On a powered rehabilitation glove, this piece covers the back of a fingertip and carries the last two clip seats of an actuator, sewn on at 0 and 14.5 mm from its rear edge. Each seat is 6 mm long and is sewn through two holes at the middle of its length, 5 mm apart across the finger, so the rear seat stands half on the strip behind. Behind it, it meets a soft strip 24 mm wide and 2 mm thick, whose sides turn down round a 5 mm radius and end 6 mm below its top. Along that lower edge it is sewn to a fingertip pocket with a 24 mm wide rim; the rim runs straight for 10.5 mm and closes in a half ellipse that ends 29.5 mm from the rear edge. The seats can lift with 13 N, the finger bends by up to 40° between them, and the piece is worn against the skin with sweat. 80,000 are needed a year.

The piece has to continue the strip's section and then close round the front of the finger. A flat blank would need darts at the nose, with seams on the fingertip. Knit-faced neoprene, 2 mm thick like the strip, stretches as the finger bends. It is formed over a last and trimmed at its hem, so the whole cap is one piece without a seam.

The outline is 24 mm wide and 34.5 mm long: 29.5 mm to match the pocket's rim, and 5 mm more at the rear for the hold of the rear seat. The sides hang 6 mm, and the top edge is rounded at 5 mm outside and 3 mm inside, which keeps the cloth 2 mm thick round the bend. The rear stays open at full section, so it butts against the strip edge to edge. The top is flat, which gives both seats a level bed.

The rear edge in the brief, x = 0 in the program, lies right under the rear seat's two holes. With the joint there, the seat's thread would drop between the two edges and only the joint's own seam would resist the 13 N. So the panel runs 5 mm further back than the brief's edge, and the strip's designer is asked to end the strip 5 mm sooner; the seats and the pocket stay where they are. The joint then lies 2 mm behind the seat, and the stitches go through whole cloth. Over those 5 mm the panel's hem takes the place of the strip's.

The model, in FreeCAD:

```python
"""Straight tip panel."""

import math

import FreeCAD as App
import Part
from FreeCAD import Vector

CLOTH = 2  # neoprene faced with stretch knit
PITCH = 14.5
PANEL_W = 24
THUMB_W = 34
HEM, SHOULDER_R = 6, 5  # a strip hangs so far down each side of its digit, round this radius
OVERHANG, THUMB_OVERHANG, NOSE_L = 15, 14, 19  # cloth beyond the last clip's middle; its rounded nose, which starts a little behind that
POCKET_DEPTH, THUMB_DEPTH = 14, 18  # under the hem
REAR_L = 5  # cloth behind the rear seat's middle (x = 0), so that the joint with the strip lies clear of the seat's stitches


def tip_of(name):
    """A digit's width, the cloth beyond its last clip, and the depth of its pocket."""
    return (THUMB_W, THUMB_OVERHANG, THUMB_DEPTH) if name == "thumb" else (PANEL_W, OVERHANG, POCKET_DEPTH)


def tip_outline(name, bays, shrink, start):
    """A digit's last bays and its nose from above, less a wall."""
    width, overhang, _ = tip_of(name)
    shoulder = bays * PITCH + overhang - NOSE_L
    half = width / 2 - shrink
    nose = Part.Ellipse(Vector(shoulder, 0, 0), NOSE_L - shrink, half)
    return Part.Face(Part.Wire([
        Part.makeLine(Vector(start, -half, 0), Vector(shoulder, -half, 0)),
        Part.ArcOfEllipse(nose, -math.pi / 2, 0).toShape(),
        Part.ArcOfEllipse(nose, 0, math.pi / 2).toShape(),
        Part.makeLine(Vector(shoulder, half, 0), Vector(start, half, 0)),
        Part.makeLine(Vector(start, half, 0), Vector(start, -half, 0)),
    ]))


def tip_last(name, shrink=0, start=0):
    """The form of a tip panel, back downward, less a wall."""
    depth = HEM - shrink
    form = tip_outline(name, 1, shrink, start).extrude(Vector(0, 0, -depth))
    # the edges of the back, except the rear one
    edges = [e for e in form.Edges
             if abs(e.CenterOfMass.z + depth) < 1e-4 and e.CenterOfMass.x > start + 1e-4]
    return form.makeFillet(SHOULDER_R - shrink, edges)


def make_tip_panel(name):
    """Hangs from its hem at z = 0."""
    outside, inside = tip_last(name, 0, -REAR_L), tip_last(name, CLOTH, -REAR_L - 1)
    return outside.cut(inside)


result = make_tip_panel('index')
Part.show(result)
```
